Dust and lint must be caught behind the air slots of a server's front cover, by a washable piece that passes 28 l/s and meets UL 94 HF-1; 20,000 are needed a year. Measured from the centre of the 345.5 x 61.3 mm air opening, it rests on a flat land 2 mm wide round the opening, between ribs 65.7 mm apart above and below, and a grid's rim pinches it there to 4.2 mm, while the grid's long bars stand 6 mm behind the land. Six hook feet, 14 mm wide, stand on the land at x −151, −7 and 137, top and bottom, and the piece has to pass round them.

Reticulated foam of 30 pores an inch can be washed and put back, and is sold in class HF-1. Over the whole opening the air moves at only 0.028 / 0.0212 = 1.3 m/s.

A stock thickness of 6 mm suits both gaps. The rim squeezes it by 30%, which closes the edge against leaks, while the long bars just touch it and leave its pores open.

The outline is 351.5 x 67.3 mm, 1 mm beyond the land all round. The top and bottom edges therefore press lightly on the ribs, which centre the foam. Six notches, 13.6 mm wide, fit snugly round the 14 mm hook feet. Every cut goes straight through, so a steel-rule die makes the piece in one stroke; the corners are rounded to 1 mm.

The model, in CadQuery:

```python
"""Filter."""

from math import radians, tan
import cadquery as cq

DEPTH = 35
SLOT_DRAFT = 1
PLAY = 0.2  # here a squeeze: each side of a notch presses this far on the hook's foot
GRILLE_X = -17
GRILLE_L = 346
SLOTS = 5
SLOT_H = 7
SLOT_PITCH = 13.7
GRILLE_H = (SLOTS - 1) * SLOT_PITCH + SLOT_H
LOUVRE_Z = 22  # the louvres' backs
SLOT_LEAN = (DEPTH - LOUVRE_Z) * tan(radians(SLOT_DRAFT))
THROAT_L, THROAT_H = GRILLE_L - 2 * SLOT_LEAN, GRILLE_H - 2 * SLOT_LEAN
LAND = 2
FILTER_T = 6
FILTER_R = 1
FILTER_OVER = 1
GRID_L = THROAT_L + 2 * LAND
GRID_H = THROAT_H + 2 * LAND
FILTER_L, FILTER_H = GRID_L + 2 * FILTER_OVER, GRID_H + 2 * FILTER_OVER
HOOK_XS = (-168, -24, 120)
HOOK_FOOT = 14
NICK_W = HOOK_FOOT - 2 * PLAY
HOOK_PLACES = [(x - GRILLE_X, side * (THROAT_H / 2 + LAND)) for x in HOOK_XS for side in (1, -1)]

# Notched round the hooks' feet
foam = (
    cq.Workplane("XY")
    .box(FILTER_L, FILTER_H, FILTER_T, centered=(True, True, False))
    .pushPoints(HOOK_PLACES)
    .rect(NICK_W, 2 * LAND)
    .cutBlind(FILTER_T)
    .edges("|Z")
    .fillet(FILTER_R)
)

result = foam
```
